- A satellite's imager looks out through a drum that a hinged cover shuts for launch. This part carries the fixed half of the hinge.
- Datum: the drum's axis.
- Drum: aluminium, 650 mm outside diameter, 2.28 mm wall, upright.
- Hinge half: a flat-bottomed bracket, 80 mm wide, from 350 to 445 mm out from the axis. It has 5.5 mm holes at 359 and 437 mm out, 28 mm either side of the middle, and is 12.7 mm thick there. Its bottom lies level.
- The hinge line is 395 mm out.
- Load: half of a 3.6 kg cover at 10 g. Once, the cover springs open and ends on the hinge's stop with about 1.2 J.
- Only the top side is easy to reach.
- One a year, in vacuum.

A level plate welded to the drum gives the bracket its seat. It is cut from 6.35 mm 6061-T6, which welds to the aluminium drum, and its inner edge follows the drum's 325 mm radius, so the weld has a close joint all along.

The plate is 92 mm wide and ends 449 mm out, a little beyond the bracket on every free side.

At launch the hinge pulls with 3.6 / 2 × 98.1 = 177 N, 70 mm from the drum. That makes 12 N m and would bend the plate alone at the weld by 20 MPa, low even for metal softened by welding.

The drum's wall is too weak for the plate alone. It would take the same moment, half above the plate and half below: 6.2 N m on 92 × 2.28² / 6 = 80 mm³ makes 78 MPa, and its 5052 sheet, softened by the weld, can yield at 65 MPa. So two gussets of 4.76 mm sheet, of the plate's alloy, stand under the plate, 40 mm either side of the middle. They end 385 mm out, run 80 mm down the drum, and are welded to plate and drum. They clear the screws by 7 mm.

With them the wall takes the moment as a push and a pull 80 mm apart: 12.4 / 0.08 = 155 N, or 77 N at the foot of each gusset. A load on one small spot bends a thin wall by about 0.4 N mm per mm of width for each newton. That makes 0.4 × 77 × 6 / 2.28² = 36 MPa, a little over half of what the softened wall bears.

The thickness comes from the screws. Four M5 threads go right through the plate and hold over 6.35 mm, so the bracket is fitted from above without nuts.

The shock of the cover on its stop also ends in the thin drum wall, and has to be proved by an opening test.

The model, in FreeCAD:

```python
"""Hinge shelf."""

import FreeCAD as App
import Part
from FreeCAD import Vector

BRACKET_HOLES = [(x, y) for x in (-28, 28) for y in (-36, 42)]
DRUM_R = 325
LID_HINGE_R = 395
SHELF_T = 6.35
GUSSET_T, GUSSET_L, GUSSET_H, GUSSET_Y, GUSSET_END = 4.76, 60, 80, 40, 8  # both tips are cut blunt, to be welded round


def bore(d, z0, z1, x=0, y=0):
    return Part.makeCylinder(d / 2, z1 - z0, Vector(x, y, z0))


reach = LID_HINGE_R + 54
half = 46
holes = [(LID_HINGE_R + y, x) for x, y in BRACKET_HOLES]
size = 5
foot = -SHELF_T - GUSSET_H
gusset = [(DRUM_R - 30, foot), (DRUM_R + GUSSET_END, foot), (DRUM_R + GUSSET_L, -SHELF_T - GUSSET_END), (DRUM_R + GUSSET_L, -SHELF_T), (DRUM_R - 30, -SHELF_T)]

shelf = Part.makeBox(reach - DRUM_R + 30, 2 * half, SHELF_T, Vector(DRUM_R - 30, -half, -SHELF_T))
corners = [e for e in shelf.Edges if e.BoundBox.ZLength > SHELF_T / 2 and abs(e.CenterOfMass.x - reach) < 0.01 and abs(abs(e.CenterOfMass.y) - half) < 0.01]
shelf = shelf.makeFillet(6, corners)

gussets = []
for y in (-GUSSET_Y, GUSSET_Y):  # they spread the hinge's moment down the drum's thin wall
    points = [Vector(x, y - GUSSET_T / 2, z) for x, z in gusset]
    face = Part.Face(Part.makePolygon(points + points[:1]))
    gussets.append(face.extrude(Vector(0, GUSSET_T, 0)))
part = shelf.multiFuse(gussets).removeSplitter()

drum = bore(2 * DRUM_R, foot, 0)
drum.rotate(Vector(0, 0, 0), Vector(0, 0, 1), 180)  # keeps the cylinder's seam clear of the shelf
part = part.cut(drum)
for x, y in holes:
    part = part.cut(bore(size, -SHELF_T, 0, x, y))

result = part.removeSplitter()
Part.show(result)
```
